The air cylinder that shuts a robot gripper's jaw pivots at its rear on this bracket, which hangs under an aluminium plate. Two per gripper, 300 a year.

Datum: the pivot pin's axis, x along the pin, y away from the cylinder, z up.

- Plate underside at z = 75.6 mm, 20 mm thick, open to screws from above.
- Pin: 16 mm, held at both ends.
- Cylinder eye: 50 mm wide, 16 mm radius round the pin.
- The cylinder's body, 93 mm square, starts 22 mm from the pin toward −y. It tilts upward by 4° to 6.2° as the jaw moves.
- Force: 3.0 kN along the cylinder, pushing the pin toward +y.
- A beam stands 64 mm from the middle on one side; nothing may reach lower than 50 mm below the pin.
- It rides at the arm's end, so mass counts.

The force acts 75.6 mm below the plate, so the bracket mainly resists tipping: 3.0 × 75.6 = 227 N m. I let the foot run 30 mm behind the pin, where that moment presses it against the plate. Four M8 threads, 50 by 26 mm apart, then see about 2.9 kN each at the front pair. They are 18 mm deep, since aluminium needs the length.

Toward the cylinder the block ends 16 mm from the pin. That leaves 8 mm of wall beside the hole, and only 0.8 mm to the body at its steepest tilt, so this face must be held to size.

A 50.4 mm slot takes the eye and leaves two 14.8 mm cheeks. The pin presses on them with about 6 MPa. The slot's roof is 3 mm clear of the eye above the pin. The eye runs on 32 mm high to the body and tilts with it, so at the slot's mouth the gap falls to 1.2 mm at the steepest tilt.

Milled from a block of 6061-T6, 80 mm wide, it weighs about 0.7 kg, where steel would be 2 kg.

The model, in CadQuery:

```python
"""Cylinder bracket. Its pin along x at the origin."""

import math
import cadquery as cq

THREAD_PITCH = {3: 0.5, 4: 0.7, 5: 0.8, 6: 1, 8: 1.25, 10: 1.5, 12: 1.75, 16: 2, 20: 2.5, 24: 3}
ADAPTER_T = 20
BEAM_H = 80
BLOCK_H = 36.5
JAW_Z = -ADAPTER_T - BEAM_H - BLOCK_H
CYL_BODY = 208
CYL_NOSE = 46
CYL_EYE = 36
CYL_EYE_W = 50
TRUNNION_PIN = 16
CLEVIS_L = 80
CLEVIS_NUT = 10
LEVER_R = 88
LEVER_IN = 40
CYL_L, CYL_TILT = CYL_EYE + CYL_BODY + CYL_NOSE + CLEVIS_NUT + CLEVIS_L, 4  # from pin to pin, drawn in
CYL_Z = JAW_Z + LEVER_R * math.cos(math.radians(LEVER_IN)) - CYL_L * math.sin(math.radians(CYL_TILT))
BRACKET_W, BRACKET_ENDS, BRACKET_LOW, BRACKET_SCREWS, BRACKET_SLOT = 80, (-16, 30), -16, (50, 26), (CYL_EYE_W + 0.4, 19)


def tapped(m, depth):
    """A blind thread below the face at z = 0, its core drilled three pitches deeper."""
    core, floor = (m - THREAD_PITCH[m]) / 2, depth + 3 * THREAD_PITCH[m]
    return (
        cq.Workplane("XZ")
        .polyline([(0, 0), (m / 2, 0), (m / 2, -depth), (core, -depth), (core, -floor), (0, -floor - 0.6 * core)])
        .close()
        .revolve(360, (0, 0), (0, 1))
    )


BRACKET_H = -CYL_Z - ADAPTER_T
BRACKET_Y = sum(BRACKET_ENDS) / 2

threads = (
    cq.Workplane("XY", origin=(0, BRACKET_Y, BRACKET_H))
    .rarray(*BRACKET_SCREWS, 2, 2)
    .eachpoint(tapped(8, 18).val())
)

bracket = (
    cq.Workplane("XY", origin=(0, BRACKET_Y, BRACKET_LOW))
    .box(BRACKET_W, BRACKET_ENDS[1] - BRACKET_ENDS[0], BRACKET_H - BRACKET_LOW, centered=(True, True, False))
    .cut(cq.Workplane("XY", origin=(0, 0, BRACKET_SLOT[1])).rect(BRACKET_SLOT[0], 200).extrude(-50))
    .cut(cq.Workplane("YZ").circle(TRUNNION_PIN / 2).extrude(BRACKET_W / 2, both=True))
    .cut(threads)
)

result = bracket
```
